A welding torch on its collision mount must be fixed to a robot's earthed tool flange without electrical contact. Angles count from the flange's dowel, anticlockwise as seen from the mount.
- Flange: 50 mm across, with a 25 mm recess, four M6 threads on a 40 mm circle at 45°, and a 6 mm dowel at radius 20 that stands out 6 mm.
- Mount: 76 mm across, metal, with a 20 mm spigot 2.5 mm long. Four M5 screws on a 62 mm circle at 0° reach 10 mm past its face. It locates on a 5 mm dowel at radius 31, 22.5°.
- Up to 113 V DC between the two, in metal dust and spatter.
- Bending from torch and mount: about 12 N m when the wrist accelerates.
- The torch must return to the same place after removal.
- 300 a year.

What separates flange and mount must also carry threads and dowels, so I choose phenolic laminate, turned from a blank of 20 mm sheet. It is rigid, and spatter does not melt it. The sheet's layers lie across the screws; in a rod they would run along them, and threads and a pressed dowel could split them apart.

The disc matches the mount at 76 mm and is 14 mm thick. Where dust can settle, the shortest way from the flange is 3.5 mm of face and then 4 mm up a thread to the end of a mount screw.

No screw may join the two sides. Four M6 hold the disc to the flange, with their heads sunk 9.5 mm deep; over a washer they end 1.9 mm below the mount, which covers that gap. The mount's M5 screws thread into the disc alone, outside the flange's edge by 3.5 mm. At 12 N m one of them pulls about 12 / 0.062 = 190 N, little for 10 mm of thread.

A 24.9 mm spigot centres the disc in the flange, and a 20 mm recess centres the mount. A reamed hole for each dowel fixes the angle.

CAD program (build123d, mm):

```python
"""Insulator."""

import math
from typing import NamedTuple
from build123d import *

CENTRE = [(0, 0)]
CUT = Mode.SUBTRACT
PITCH = {3: 0.5, 4: 0.7, 5: 0.8, 6: 1, 8: 1.25, 10: 1.5, 12: 1.75, 16: 2}  # ISO 261, coarse
CLEAR = {3: 3.4, 4: 4.5, 5: 5.5, 6: 6.6, 8: 9, 10: 11, 12: 13.5, 16: 18}


def polar(r, angle):
    return r * math.cos(math.radians(angle)), r * math.sin(math.radians(angle))


def circle_of(pcd, count, start=0):
    return [polar(pcd / 2, start + 360 * k / count) for k in range(count)]


class Holes(NamedTuple):
    """Like holes in one face. kind: drill (through), blind (drilled), flat (flat floor), ream (through), dowel (reamed, blind), tap (blind), tap through."""
    on: Location
    at: list
    d: float
    depth: float
    kind: str = "drill"
    fine: float = 0

    @property
    def pitch(self):
        return self.fine or PITCH[self.d]

    def places(self, lift=0):
        return [self.on * Pos(x, y, lift) for x, y in self.at]

    def threads(self):
        return [{"male": False, "d": self.d, "pitch": self.pitch, "from": tuple(a.position), "to": tuple(b.position)} for a, b in zip(self.places(), self.places(-self.depth))]


class Bore(NamedTuple):
    """A stepped bore: (diameter, depth from the face, lead-in chamfer) for each step."""
    on: Location
    steps: list


FLOOR = Location()
LEAD = 0.5  # lead-in chamfer of seats
TOOL_TAPS = Holes(FLOOR, circle_of(40, 4, 45), 6, 14, "tap through")
TOOL_DOWEL = Holes(FLOOR, [(20, 0)], 6, 16.5, "ream")
INSULATOR = 14
INSULATOR_OUTSIDE = [(37.5, INSULATOR), (38, INSULATOR - 0.5), (38, 0), (12.45, 0), (12.45, -2.5), (12, -3)]
INSULATOR_HOLES = Holes(Pos(0, 0, INSULATOR), TOOL_TAPS.at, CLEAR[6], INSULATOR)
INSULATOR_SINKS = Holes(Pos(0, 0, INSULATOR), TOOL_TAPS.at, 13, 9.5, "flat")
INSULATOR_DOWEL = Holes(Pos(0, 0, INSULATOR), TOOL_DOWEL.at, 6.05, INSULATOR, "ream")
INSULATOR_TAPS = Holes(Pos(0, 0, INSULATOR), circle_of(62, 4), 5, INSULATOR, "tap through")
SMALL_DOWEL = (5, 12)
MOUNT_PILOT = Bore(Pos(0, 0, INSULATOR), [(20, 3, LEAD)])
MOUNT_DOWEL = Holes(Pos(0, 0, INSULATOR), [polar(31, 22.5)], SMALL_DOWEL[0], 7, "dowel")


def outline(points, radius=0):
    clockwise = sum(a[0] * b[1] - a[1] * b[0] for a, b in zip(points, points[1:] + points[:1])) < 0
    with BuildSketch() as sketch:
        with BuildLine():
            Polyline(*(points[::-1] if clockwise else points), close=True)
        make_face()
        if radius:
            fillet(sketch.vertices(), radius)
    return sketch.sketch


def discs(d, at=CENTRE):
    with BuildSketch() as sketch:
        with Locations(*at):
            Circle(d / 2)
    return sketch.sketch


def slab(sketch, z0, z1, on=FLOOR, taper=0, mode=Mode.ADD):
    """Extrudes a sketch from z0 to z1 of a place; with taper it narrows toward z1."""
    way = Plane(on).z_dir * math.copysign(1, z1 - z0)
    faces = [face if face.normal_at().dot(way) > 0 else -face for face in sketch.moved(on * Pos(0, 0, z0)).faces()]
    extrude(faces, amount=abs(z1 - z0), taper=taper, mode=mode)


def rod(d, z0, z1, on=FLOOR, at=CENTRE, mode=Mode.ADD):
    slab(discs(d, at), z0, z1, on, mode=mode)


def spin(profile, on=FLOOR, rounds=(), mode=Mode.ADD):
    """Revolves (radius, z) points about the z of a place. rounds: (index of a corner, radius)."""
    with BuildSketch() as half:
        add(outline(profile))
        for corner, radius in rounds:
            fillet(half.vertices().sort_by_distance((*profile[corner], 0))[0], radius)
    revolve(half.sketch.moved(on * Rot(90, 0, 0)), Axis(on.position, Plane(on).z_dir), mode=mode)


def drill(*patterns, at=FLOOR):
    """Cuts hole patterns. A blind thread's core hole goes three pitches deeper, a blind reamed hole's 2 deeper."""
    for holes in patterns:
        rod(holes.d, 0, -holes.depth, at * holes.on, holes.at, CUT)
        if holes.kind == "tap":
            rod(holes.d - holes.pitch, 0, -holes.depth - 3 * holes.pitch, at * holes.on, holes.at, CUT)
        if holes.kind == "dowel":
            rod(holes.d - 0.3, 0, -holes.depth - 2, at * holes.on, holes.at, CUT)


def bore(*bores, at=FLOOR):
    for on, steps in bores:
        profile, top = [(0, 0)], 0
        for d, depth, lead in steps:
            profile += [(d / 2 + lead, -top), (d / 2, -top - lead)][:2 if lead else 1] + [(d / 2, -depth)]
            top = depth
        spin(profile + [(0, -top)], at * on, mode=CUT)


with BuildPart() as insulator:
    spin([(0, INSULATOR), *INSULATOR_OUTSIDE, (0, INSULATOR_OUTSIDE[-1][1])])
    drill(INSULATOR_HOLES, INSULATOR_SINKS, INSULATOR_DOWEL, INSULATOR_TAPS, MOUNT_DOWEL)
    bore(MOUNT_PILOT)

result = insulator.part
```
